This is the fixed part of a drone's outer-rotor motor. It carries the windings and the shaft's bearings. Heights are in mm above its underside.

- Below: a flat 1.5 lid, through which four M4 screws come up at (±19, ±24) from the shaft's axis.
- Bearings: two 6001, 12 × 28 × 8, their lower faces at 4.5 and 22.5, with a 10 long spacer between. A 28 mm bore circlip holds them from below.
- Stator: bore 36, outside 96, from 10.5 to 26.5, glued on. Its windings stand out 3 more at both ends, so they hang down to 7.5.
- Three phase leads pass down through a rubber seal for a 17 mm hole, centred at (29, 0) from the axis.
- The rotor's skirt, 101 inside and 104 outside, comes down to 6.5.
- Peak lift 190 N, upward through the bearings; torque 9 N m.
- Rain and dust; heat must leave through the base.
- 18,000 a year.

Bearings and stator must share one axis, so they sit inside and outside one central pillar. A380 die casting gives the shape at this volume and conducts heat. Turning then finishes the seats.

The pillar is 35.96 mm outside and 27.98 mm inside, which leaves a 4 mm wall. Lift pushes the bearings upward, so a 2 mm lip closes the bore above them, and the circlip's groove below carries only the rotor's weight and shocks. A shoulder sets the stator's height. The torque puts 9 / 0.018 = 500 N on 1,810 mm² of glue, or 0.28 MPa.

The foot is a 72 mm disc, 6 mm thick, which gives the M4 screws their thread. The lead hole reaches 37.5 mm from the axis, past the disc's edge, so a 22 mm boss keeps 2.5 mm of wall round the seal. A thinner rim, 2 mm thick and 100 mm across, stays below the rotor's skirt.

The model, in CadQuery:

```python
"""Motor base. The stator sits on its pillar; the lip over the bearings takes the lift. Its underside lies at z = 45.5."""

import math
import cadquery as cq

BOTH = (1, -1)
BOX_TOP = 44
LID_T = 1.5
MOTOR_SCREWS = [(x * 19, y * 24) for x in BOTH for y in BOTH]
PHASE_X = 29
PHASE_HOLE = 17
PHASE_BOSS = 22
BASE_Z, BASE_D, BASE_T, PILLAR_D, PILLAR_TOP = BOX_TOP + LID_T, 72, 6, 36, 78
BASE_RIM_D, BASE_RIM_T, BASE_EDGE = 100, 2, 0.4
STATOR_Z = 56
BEARING_D = 28
BEARING_W = 8
BEARING_Z = (50, 68)
PILLAR_FIT = PILLAR_D - 0.04
BEARING_SEAT = BEARING_D - 0.02
BORE_GROOVE_D = 29.4
BORE_GROOVE_W = 1.3


def tan(degrees):
    return math.tan(math.radians(degrees))


seat, pillar, lip = BEARING_SEAT / 2, PILLAR_FIT / 2, BEARING_Z[1] + BEARING_W
piece = (
    cq.Workplane("XZ")
    .polyline([
        (seat + 0.5, BASE_Z), (BASE_RIM_D / 2, BASE_Z), (BASE_RIM_D / 2 - 0.1, BASE_Z + BASE_RIM_T), (BASE_D / 2, BASE_Z + BASE_RIM_T),
        (BASE_D / 2 - 0.25, BASE_Z + BASE_T), (pillar + 2.2, BASE_Z + BASE_T), (pillar + 2, STATOR_Z),
        (pillar, STATOR_Z), (pillar, PILLAR_TOP - 0.5), (pillar - 0.5, PILLAR_TOP), (seat - 2.2, PILLAR_TOP), (seat - 2, lip),
        (seat, lip), (seat, BASE_Z + 0.5),
    ])
    .close()
    .revolve(360, (0, 0), (0, 1))
    .faces("<Z")
    .edges(cq.selectors.RadiusNthSelector(-1))
    .chamfer(BASE_EDGE)
)

# wall round the phase seal
boss_h = BASE_T - BASE_RIM_T
boss = (
    cq.Workplane("XY", origin=(PHASE_X, 0, BASE_Z + BASE_RIM_T))
    .circle(PHASE_BOSS / 2 + boss_h * tan(3))
    .extrude(boss_h, taper=3)
)

underside = cq.Workplane("XY", origin=(0, 0, BASE_Z))
screw_holes = underside.pushPoints(MOTOR_SCREWS).circle(4 / 2).extrude(BASE_T)
phase_hole = underside.center(PHASE_X, 0).circle(PHASE_HOLE / 2).extrude(BASE_T)
bore_groove = (
    cq.Workplane("XY", origin=(0, 0, BEARING_Z[0]))
    .circle(BORE_GROOVE_D / 2)
    .extrude(-BORE_GROOVE_W)
)

result = piece.union(boss).cut(screw_holes).cut(phase_hole).cut(bore_groove)
```
